A round steel guard stands in a dish in a door's outer face. This trim fills the dish round it and carries no load.

- Datum: the guard's axis on the dish's floor, heights outward.
- The floor is flat over 78 mm across and 88 mm up and down, with rounded ends; the door's face is at height 8 mm.
- The guard's body is 50 mm in diameter. Its 54 mm head begins at height 8.3 mm. Glue and enamel can bring the floor up to 1.5 mm nearer to the head.
- The guard's body passes through the floor in a 51 mm hole on the axis.
- The floor has two 5 mm holes, 34 mm above and below the axis, at least 4.5 mm deep.
- It matches bright chromed handles, on an indoor landing with daily wiping.
- 2,000 a year.

The head sets the height. It starts 8.3 mm over the floor, and the floor may rise by 1.5 mm, so the trim may be 6.8 mm at most. I make it 6.5 mm.

It is a zinc die casting, tumbled and chromed: a thin shell of even 2 mm wall with 2° draft, which suits the die and takes the same bright finish as the handles. The outline is 71 x 84 mm with round ends, inside the flat of the dish. The outer edge is rounded to 5 mm.

The bore is 50.5 mm at the foot and opens slightly outward with its draft. The guard's head covers its edge. A 2 mm collar round the bore stands on the floor, so the face doesn't give when pressed.

Two pegs, 4.4 mm thick at the tip, reach 4 mm into the floor's holes. They keep the trim upright while its glue sets.

The part in CadQuery (millimetres):

```python
"""Escutcheon."""

import math
import cadquery as cq

WALL = 2
DRAFT = 2
ROOT_R = 0.5
SHIELD = (71, 84)
SHIELD_T = 6.5  # leaves room under the protector's head for the panel's glue bed and coats
GUARD_D = 50
PEG_Y = 34
PEG_D = 5


def dome(w, h, tall, r):
    return (
        cq.Workplane("XY")
        .slot2D(h, w, 90)
        .extrude(tall, taper=DRAFT)
        .faces(">Z")
        .edges()
        .fillet(r)
    )


def cap(w, h, tall, r):
    return dome(w, h, tall, r).cut(dome(w - 2 * WALL, h - 2 * WALL, tall - WALL, max(r - WALL, 0.5)))


def boss(d, z0, z1):
    """Drafted, d across at its free end z0."""
    tall = z1 - z0
    root_r = d / 2 + tall * math.tan(math.radians(DRAFT))
    return cq.Workplane(obj=cq.Solid.makeCone(d / 2, root_r, tall, cq.Vector(0, 0, z0)))


def stem(d, z0, ceiling, y=0):
    """A boss that hangs from a cap, with a radius at its root."""
    root = cq.Workplane("XY", origin=(0, 0, ceiling)).circle((d + 3) / 2).extrude(ROOT_R)
    return (
        boss(d, z0, ceiling)
        .union(root)
        .edges(cq.selectors.RadiusNthSelector(1))
        .fillet(ROOT_R)
        .translate((0, y, 0))
    )


result = (
    cap(*SHIELD, SHIELD_T, 5)
    .union(stem(GUARD_D + 0.5 + 2 * WALL, 0, SHIELD_T - WALL))
    .cut(boss(GUARD_D + 0.5, 0, SHIELD_T))
)
for y in (-PEG_Y, PEG_Y):
    result = result.union(stem(PEG_D - 0.6, -4, SHIELD_T - WALL, y=y))  # pegs key it to the panel
```
